This is the outer shell of an incubator's insulated front door: face, both long sides, and the edges that carry the inner lining. Measure from the middle of the face, x toward the hinges, y up, z outward.

The cabinet is 630 mm wide. The door is 733 mm high, and its rear edge lies at z = -52. Separate end caps close top and bottom and carry the hinges.

- The lining is fixed from behind at x = ±298, y = ±90 and ±270.
- A 560 x 656 mm insulating board goes in from behind.
- A control housing, 220 x 165 mm, sits on the face with its centre at (0, 130). It is fixed from behind at 60 mm to each side and 62 mm above and below that centre. Its 130 x 90 mm circuit board lies in the plane of the face.
- The handle is fixed to the free side at z = -21.3, y = 61 and -73.

The door weighs 8 kg, and someone may press 50 N down on its free edge. It is wiped with ethanol. Output is 2,000 a year.

At 2,000 a year a press tool for a panel this size is hard to justify, so the skin is laser-cut from 1 mm mild steel, bent, and powder-coated after the caps are welded in. Strength isn't the issue: the door's 78 N and the hand's 50 N give an average of 128 / (733 - 100) = 0.2 MPa of shear across the face at the controls' opening. The sheet only has to feel firm.

Four parallel bends make a channel 628 mm wide and 52 mm deep, open at top and bottom for the caps. The two front edges have an inside radius of 6 mm, since hands and sleeves brush them; the rear ones have 1 mm.

The rear edges turn inward by 22 mm. They stiffen the sides and take eight of the lining's tapping screws in 2.7 mm holes. The 584 mm left between them lets the insulating board in.

The opening for the controls is 140 x 100 mm, 5 mm clear of the circuit board all round. The housing covers it, along with its own four screw holes. Two 4 mm holes in the free side take the handle's screws from inside.

The model, in build123d:

```python
"""Door skin."""

from build123d import *

SHEET = 1
PILOT = {2.9: 2.3, 3.5: 2.7, 4.2: 3.2}
DOOR_W = 628
DOOR_H = 733
DOOR_T = 52
DOOR_R = 6
DOOR_RETURN = 22
GASKET_X = 298
GASKET_Y = 345.5
PANEL_SCREWS = [(s * GASKET_X, y) for s in (-1, 1) for y in (-270, -90, 90, 270)] + [(x, s * GASKET_Y) for s in (-1, 1) for x in (-130, 130)]
HANDLE_Y = -6
HANDLE_W = 48
WALL = 2.5  # of the ABS mouldings
GRIP_X = WALL + 0.2 - HANDLE_W / 2
HANDLE_SCREWS = [(GRIP_X, y) for y in (-67, 67)]
BEZEL_Y = 130
BEZEL_SCREWS = [(x, y) for x in (-60, 60) for y in (-62, 62)]
CONTROL_SIZE = (130, 90)
CUT = Mode.SUBTRACT


def bent(t, r, *corners):
    """Section of bent sheet: one face runs through the corners, the metal lies to its left; r inside the bends."""
    face = [Vector(c) for c in corners]
    left = [(b - a).normalized().rotate(Axis.Z, 90) for a, b in zip(face, face[1:])]
    back = [p + (m + n) * t / (1 + m.dot(n)) for p, m, n in zip(face, [left[0], *left], [*left, left[-1]])]
    with BuildSketch() as section:
        Polygon(*face, *reversed(back), align=None)
        for k, radius in enumerate(r if isinstance(r, tuple) else [r] * (len(face) - 2), 1):
            inside, outside = (back[k], face[k]) if left[k - 1].cross(left[k]).Z > 0 else (face[k], back[k])
            fillet(section.vertices().sort_by_distance(inside)[0], radius)
            fillet(section.vertices().sort_by_distance(outside)[0], radius + t)
    return section.sketch


def holes(points, d):
    with BuildSketch() as pattern:
        with Locations(*points):
            Circle(d / 2)
    return pattern.sketch


a = DOOR_W / 2
with BuildPart() as skin:
    with BuildSketch(Plane.XZ):
        add(bent(SHEET, (SHEET, DOOR_R, DOOR_R, SHEET), (a - DOOR_RETURN, -DOOR_T), (a, -DOOR_T), (a, 0), (-a, 0), (-a, -DOOR_T), (DOOR_RETURN - a, -DOOR_T)))
    extrude(amount=DOOR_H / 2, both=True)
    with BuildSketch(Plane.XY.shift_origin((0, BEZEL_Y, 0))):
        RectangleRounded(CONTROL_SIZE[0] + 10, CONTROL_SIZE[1] + 10, 3)
        add(holes(BEZEL_SCREWS, 3.2))
    extrude(amount=-SHEET, mode=CUT)
    with BuildSketch(Plane.XY.offset(-DOOR_T)):
        add(holes(PANEL_SCREWS[:8], PILOT[3.5]))
    extrude(amount=SHEET, mode=CUT)
    with BuildSketch(Plane.YZ.offset(-a)):
        add(holes([(HANDLE_Y + y, z) for z, y in HANDLE_SCREWS], 4))
    extrude(amount=SHEET, mode=CUT)

result = skin.part
```
